The moving half of a folding drone arm is yours. Datum: the arm's axis above the fold pin, arm open, x outboard, z up.

- The 6 mm pin lies at z = -27.5, in two bushes 8 mm outside. Springs press friction plates onto both sides of the tongue, and these drag with up to 8.2 N m. The fixed half leaves 14.2 mm between the plates when they are slack.
- The fixed half's end face is at x = 32.5. After 120° downward, its wall at x = -8.5 stops you. Its inner tube, 35 mm outside, reaches x = 5 with its end bush, and the tongue must pass under it.
- A lock sleeve, bored 54.6 mm, draws you inboard by a lip at x = 58. The lip is bored 50.2 mm. Opened, the sleeve's end must stop at x = 79. An O-ring, 51 x 2, must drag in its bore.
- The outer tube, 35 mm outside, starts at x = 43, with 4.2 mm holes above and below at x = 82.5.
- Leads pass inside, gripped by a rubber plug, 31 mm across and 8 mm thick, that is pressed in.

Thrust closes the joint with 60 N m, and landing opens it with 115. 900 a year.

Landing loads should go through the flange and leave the tongue alone. So the 54 mm flange fills the sleeve's bore with 0.6 mm of play, and its back face at x = 58 takes the lip.

I turn the body from 6061 and mill the tongue. The tongue is 14 mm wide and 10.5 mm deep at its thinnest: 8.2 N m / 257 mm³ = 32 MPa from the brake's drag. Its underside slopes by 30°, so after 120° it stands upright and lies flat on the stop.

The O-ring's groove is 51 mm across. That leaves 1.8 mm for a 2 mm cord, a squeeze of 10 %.

The tube's socket is 35.2 mm wide and 46 mm deep. Flats above and below take two short M4 screws that key the tube without crossing the leads. Their 7 mm heads begin at x = 79 and stop the sleeve. A 2 mm web backs the rubber plug.

The model, in CadQuery:

```python
"""Hinge knuckle. The moving half of the fold: tongue, flange and tube socket."""

import math
import cadquery as cq

BOND_D = 35.2  # bonded sockets
PIN_DROP = 27.5
FOLD_ANGLE = 120
NOSE_FROM, JOINT_FACE = 22, 32.5
LOCK_PITCH = 3
LOCK_TURNS = 4
WAY_D = 30
FORK_END = -8.5
TONGUE_W, EYE_R, TONGUE_TOP, TONGUE_UNDER, TONGUE_R = 14, 8.2, -15.5, -26, 6
TONGUE_NECK, TONGUE_RISE = 7, 15  # its top passes under the inner tube, then rises
STOP_FROM = 2.5  # folded, its underside lies flat on the fixed half's wall from so far under the pin
BUSH_D = 8
KNUCKLE_D, KNUCKLE_FLOOR, KNUCKLE_END, KNUCKLE_FLAT = 50, 43, 89, 24
FLANGE_D = 54
FLANGE_TO = 58
RING_AT = 54
RING_D = 51
RING_GROOVE = 2.7
KNUCKLE_WAY, KNUCKLE_WEB = 28, 2  # the shoulder between the leads' anchor and the tube
SLEEVE_L = 45
FLAT_L, RUN_OUT = 8, 5  # flats for the screws that key the tube, and the radius at their ends
LOCK_TRAVEL = LOCK_TURNS * LOCK_PITCH
CROSS_AT = NOSE_FROM + SLEEVE_L + LOCK_TRAVEL + 3.5  # their heads stop the sleeve


def tongue():
    """The slope under the eye lies on the fixed half's wall when the arm is folded."""
    slope, rise = math.radians(FOLD_ANGLE + 180), TONGUE_UNDER + PIN_DROP
    reach, turn = math.hypot(FORK_END, STOP_FROM), slope + math.atan2(STOP_FROM, -FORK_END)
    heel, stop = [(r * math.cos(a), r * math.sin(a) - PIN_DROP) for r, a in ((EYE_R, turn - math.acos(EYE_R / reach)), (reach, turn))]
    knee = ((-FORK_END - rise * math.sin(slope)) / math.cos(slope), TONGUE_UNDER)
    neck = (TONGUE_NECK, EYE_R - PIN_DROP)
    corners = [cq.selectors.NearestToPointSelector((x, 0, z)) for x, z in (knee, neck)]
    return (
        cq.Workplane("XZ")
        .polyline([heel, stop, knee, (JOINT_FACE, TONGUE_UNDER), (JOINT_FACE, TONGUE_TOP), (TONGUE_RISE, TONGUE_TOP), neck, (0, neck[1])])
        .threePointArc((-EYE_R, -PIN_DROP), heel)
        .close()
        .extrude(TONGUE_W / 2, both=True)
        .edges(corners[0] + corners[1])
        .fillet(TONGUE_R)
    )


ANCHOR_FLOOR = KNUCKLE_FLOOR - KNUCKLE_WEB
KNUCKLE_INSIDE = [(KNUCKLE_END, BOND_D / 2 + 0.8), (KNUCKLE_END - 0.8, BOND_D / 2), (KNUCKLE_FLOOR, BOND_D / 2), (KNUCKLE_FLOOR, KNUCKLE_WAY / 2), (JOINT_FACE, KNUCKLE_WAY / 2)]
KNUCKLE_OUTSIDE = [(JOINT_FACE, FLANGE_D / 2), (FLANGE_TO, FLANGE_D / 2), (FLANGE_TO, KNUCKLE_D / 2), (KNUCKLE_END - 1.5, KNUCKLE_D / 2), (KNUCKLE_END, KNUCKLE_D / 2 - 1.5)]

knuckle = cq.Workplane("XZ").polyline(KNUCKLE_INSIDE + KNUCKLE_OUTSIDE).close().revolve(360, (0, 0), (1, 0))

ring_groove = (
    cq.Workplane("YZ", origin=(RING_AT - RING_GROOVE / 2, 0, 0))
    .circle(RING_D / 2 + 5)
    .circle(RING_D / 2)
    .extrude(RING_GROOVE)
)
anchor = cq.Workplane("YZ", origin=(JOINT_FACE, 0, 0)).circle(WAY_D / 2).extrude(ANCHOR_FLOOR - JOINT_FACE)
# the tongue's underside runs out here
run_out = (
    cq.Workplane("XZ")
    .center(JOINT_FACE, TONGUE_UNDER - RUN_OUT)
    .circle(RUN_OUT)
    .extrude(FLANGE_D / 2, both=True)
)
knuckle = knuckle.cut(ring_groove).cut(anchor).cut(run_out).union(tongue())

bush = cq.Workplane("XZ").center(0, -PIN_DROP).circle(BUSH_D / 2).extrude(TONGUE_W / 2, both=True)
flats = (
    cq.Workplane("XZ")
    .pushPoints([(CROSS_AT, s * (KNUCKLE_FLAT + RUN_OUT)) for s in (1, -1)])
    .slot2D(FLAT_L + 2 * RUN_OUT, 2 * RUN_OUT)
    .extrude(KNUCKLE_D, both=True)
)
cross_hole = cq.Workplane("XY").center(CROSS_AT, 0).circle(4 / 2).extrude(KNUCKLE_D / 2, both=True)

result = knuckle.cut(bush).cut(flats).cut(cross_hole)
```
